If a robot's joint overruns, a pin on its cast aluminium link has to meet a fixed lug. Design that pin; each arm has two, so 80 a year.

It sits in a 25 H7 hole, 63 mm deep, square to the link's face. Outside, it carries a polyurethane sleeve with 28 mm bore, 45 mm long, which touches the lug. At the shoulder joint the contact is centred 33.5 mm from the face, at 168 mm radius. The drive's peak of 2,900 N m thus pushes sideways with 17.3 kN, and the pin must survive this without bending for good.

The free end also serves as a zero reference: a gauge is lined up with its centre. That gauge passes 56 mm from the face, so nothing may reach so far.

Bending at the face governs: 17.3 kN x 33.5 mm = 580 N m. In a 25 mm shank that makes 376 MPa, too much for plain steel. I turn the pin from 42CrMo4 tempered to 750 MPa, so half the strength is in reserve at the drive's peak. A full-speed overrun may still bend it; it is then renewed. With 0.03 mm of interference the blind hole holds it with some 20 kN, and a smooth pin would offer nothing to pull on. So the free end is tapped M12, 25 mm deep, and a screw draws the old pin out against a bridge on the link. The drill stops 12.7 mm outside the link's face. Where its full bore ends, bending makes 145 MPa, so the face still governs.

The shank is 60 mm long. It has to spread the load in soft aluminium: 11.5 MPa from the push and 73 MPa from the tilt give about 85 MPa at the hole's mouth. It is ground to 25.03 mm for a press fit, with a tapered lead-in, and stops 3 mm above the hole's floor.

Outside, a 28 mm core fills the sleeve over its whole 45 mm. The step from 25 to 28 mm seats on the link and sets the depth. Beyond the sleeve a short bevel, over which the sleeve slides on, ends in a flat at 46 mm. The thread leaves no room for a tip on the pin itself, so an M12 x 16 hexagon screw closes it, with its head turned to a 1 mm tip, 6 mm high. At 52 mm this tip shows the centre, within the thread's play of 0.2 mm, and stays 4 mm off the gauge. The screw comes out before the pin is drawn.

The part in CadQuery (millimetres):

```python
"""Arm buffer."""

import cadquery as cq

TIGHT = 0.01
ARM_BUFFER_L = 45
STOP_CORE, STOP_SHANK, STOP_SHANK_L = 28, 25, 60  # diameters outside the link and in its hole, and the length in the hole


def revolved(profile):
    """profile: (diameter, place along the axis)."""
    points = [(d / 2, z) for d, z in profile]
    return cq.Workplane("XZ").polyline(points).close().revolve(360, (0, 0, 0), (0, 1, 0))


def make_arm_buffer():
    """Tempered to 750 MPa. The shoulder drive's peak torque bends the shank with 380 MPa; a full-speed overrun sets it by some 6, and it is renewed."""
    shank, end = STOP_SHANK + 3 * TIGHT, ARM_BUFFER_L
    return revolved([(0, -STOP_SHANK_L), (STOP_SHANK - 2, -STOP_SHANK_L), (shank, 2 - STOP_SHANK_L), (shank, 0), (STOP_CORE, 0), (STOP_CORE, end), (24, end + 1),
                     (12, end + 1), (12, end - 24), (10.2, end - 24), (10.2, end - 29.2), (0, end - 32.3)])  # M12, to draw the pin by; a screw with a pointed head closes it


result = make_arm_buffer()
```
